The wire spool of a bench bonder hangs out in front of the machine's frame, and this part holds it there. Datum: the spool's axis, on the vertical face toward the spool; x forward.

- The spool holder bears on that face with a 38 mm round boss and is drawn up by one M4 screw from the other side. Operators need to move it at least 20 mm backward to line up the wire.
- At the rear, two M5 screws at x −126 and −109 go through spacers, 12 mm in diameter, into the frame.
- A lever swings past 13 mm behind the datum face, so screw heads must stay inside that.
- The part passes through a cover window whose top edge is 16 mm above the axis.

Pushing on a new spool loads it with about 30 N along the axis. Dry room; 200 a year.

It is a cantilever, loaded across its thin side when a spool is pushed on. A 6061 flat bar, 150 × 23 × 6 mm, is enough. It is milled in two set-ups and tumbled.

The weakest place is the front M5 hole, 109 mm from the spool. There 30 × 109 = 3,270 N mm acts on (23 − 5.5) × 6² / 6 = 105 mm³, which is 31 MPa. The bar bends by about 0.45 mm at the spool and springs back.

The M4 screw runs in a 4.5 mm slot, which lets the holder move 27 mm back and 1 mm forward. A 9 mm wide recess, 2 mm deep, takes its head along the slot.

The 5 mm high M5 heads are the outermost points: 6 + 5 = 11 mm from the datum face, 2 mm clear of the lever. Half the bar's height is 11.5 mm, so it passes under the window's edge with 4.5 mm to spare.

The part in CadQuery (millimetres):

```python
"""Spool bar. About the spool's axis; the face toward the spool, the brief's datum, lies at y = -27."""

import cadquery as cq

CLEAR = {2: 2.4, 2.5: 2.9, 3: 3.4, 4: 4.5, 5: 5.5, 6: 6.6, 8: 9}  # ISO 273, medium
SPOOL_AT = (-29, 313)
SPOOL_BAR_X = (-164, -14)
SPOOL_BAR_Y = (-33, -27)
SPOOL_BAR_H = 23
SPOOL_BAR_SCREWS = (-155, -138)

(back, front), (outer, inner) = (x - SPOOL_AT[0] for x in SPOOL_BAR_X), SPOOL_BAR_Y
thick = inner - outer

# Drawn on the outer face; negative depths run inward, along +y
result = (
    cq.Workplane("XZ", origin=(0, outer, 0))
    .moveTo((back + front) / 2, 0)
    .rect(front - back, SPOOL_BAR_H)
    .extrude(-thick)
    .moveTo((-27 + 1) / 2, 0)
    .slot2D(1 + 27 + 2 * 2.25, 2 * 2.25)
    .cutBlind(-thick)
    .moveTo((-27 + 3) / 2, 0)
    .slot2D(3 + 27 + 2 * 4.5, 2 * 4.5)
    .cutBlind(-2)
    .pushPoints([(x - SPOOL_AT[0], 0) for x in SPOOL_BAR_SCREWS])
    .circle(CLEAR[5] / 2)
    .cutBlind(-thick)
)
```
